- Carries a small servo inside a milling head and lets its toothed belt be tightened.
- Datum: the servo's axis, on the inner face of the wall the plate lies against.
- Wall: 8 thick, with a 50 opening and upright slots for M5 screws at 32 either side and 14 above and below; 2 of travel each way.
- Servo: flange 60 square and 7 thick, pilot 50 x 3, holes for M5 on a 70 circle at 45°.
- The bay is 169 deep from the wall. Flange to rear plug is 136. The pulley's place on the belt line is fixed, and to get in or out the servo must draw back 26 from there.
- The belt pulls up to about 250 N.
- Dry, some fine dust; 12 a year.

Depth is short. Drawn back 26, a servo 136 long leaves 169 - 136 - 26 = 7 for the plate. I make it 6, so 1 remains when the servo is taken out.

That thin, the threads should be in steel. The plate is S235, cut by laser, tapped and blackened. Both sets of M5 screws get about 5 mm of thread: four from the servo's side through its flange, four from the other side through the wall's slots. No nuts are needed in the bay.

The outline is 78 x 60. It is wider than the servo only sideways, to put metal round the wall's screws. The bore is 50.4, a loose fit on the pilot, because the slots set the servo's place anyway.

Friction holds the belt's tension. With 4 kN in each of four screws and a coefficient of 0.1, that is 1.6 kN against 250 N.

The part in build123d (millimetres):

```python
"""A motor plate."""

import math
from itertools import product as every
from build123d import *

SERVO_FLANGES = {80: (70, 90, 6, 10, 19, 40), 60: (50, 70, 5, 7, 14, 30)}
SERVOS = {"X": (80, 140), "Y": (80, 115), "Z": (80, 180), "C": (80, 160), "A": (60, 122)}  # flange, length
TENSION = 2  # each motor plate slides so far both ways, to take its belt and to tension it
Z_PLATE_SCREWS = (60, 110)
A_PLATE = (78, 60, 6)
A_PLATE_SCREWS = (64, 28)
THREADS = {3: (0.5, 2.5, 3.4, 6.5, 2.5), 4: (0.7, 3.3, 4.5, 8, 3), 5: (0.8, 4.2, 5.5, 9.5, 4), 6: (1, 5, 6.6, 11, 5), 8: (1.25, 6.8, 9, 14, 6),
    10: (1.5, 8.5, 11, 18, 8), 12: (1, 11, 13, 20, 10), 20: (2.5, 17.5, 22, 33, 17)}
WAYS = {"+x": (1, 0, 0), "-x": (-1, 0, 0), "+y": (0, 1, 0), "-y": (0, -1, 0), "+z": (0, 0, 1), "-z": (0, 0, -1)}
BELOW = (Align.CENTER, Align.CENTER, Align.MAX)
CUT = Mode.SUBTRACT
SIDES = (-1, 1)


def on(way, level, points=((0, 0),)):
    """Places on the face that looks along way at that level; a point is the two other coordinates, in the order x, y, z."""
    k = "xyz".index(way[1])
    return [Location(Plane((*p[:k], level, *p[k:]), x_dir=(0, 1, 0) if k == 0 else (1, 0, 0), z_dir=WAYS[way])) for p in points]


def ring(d, count, start=0, at=(0, 0)):
    return [polar(d / 2, start + 360 * k / count, at) for k in range(count)]


def polar(r, angle, at=(0, 0)):
    return at[0] + r * math.cos(math.radians(angle)), at[1] + r * math.sin(math.radians(angle))


def corners(a, b, at=(0, 0)):
    return [(at[0] + s * a / 2, at[1] + t * b / 2) for s, t in every(SIDES, SIDES)]


def drill(places, d, depth):
    with Locations(*places):
        Cylinder(d / 2, depth, align=BELOW, mode=CUT)


def slot(places, d, depth, travel, angle=0):
    """Holes that are drawn out so far both ways at that angle, to tension a belt or to set a mesh."""
    with BuildSketch(*map(Plane, places)) as slots:
        SlotCenterToCenter(2 * travel, d, rotation=angle)
    extrude(slots.sketch, -depth, mode=CUT)


def servo_holes(axis, at=(0, 0)):
    return ring(SERVO_FLANGES[SERVOS[axis][0]][1], 4, 45, at)


axis = "A"
sizes = A_PLATE

with BuildPart() as plate:
    (*across, t), (pilot, _, screw, *_) = sizes, SERVO_FLANGES[SERVOS[axis][0]]
    with BuildSketch():
        RectangleRounded(*across, 5)
        Circle(pilot / 2 + 0.2, mode=CUT)
    extrude(amount=t)
    drill(on("+z", t, servo_holes(axis)), screw, t)
    if axis == "Z":
        slot(on("+z", t, corners(*Z_PLATE_SCREWS)), THREADS[6][2], t, TENSION)
    else:
        drill(on("+z", t, corners(*A_PLATE_SCREWS)), 5, t)

result = plate.part
```
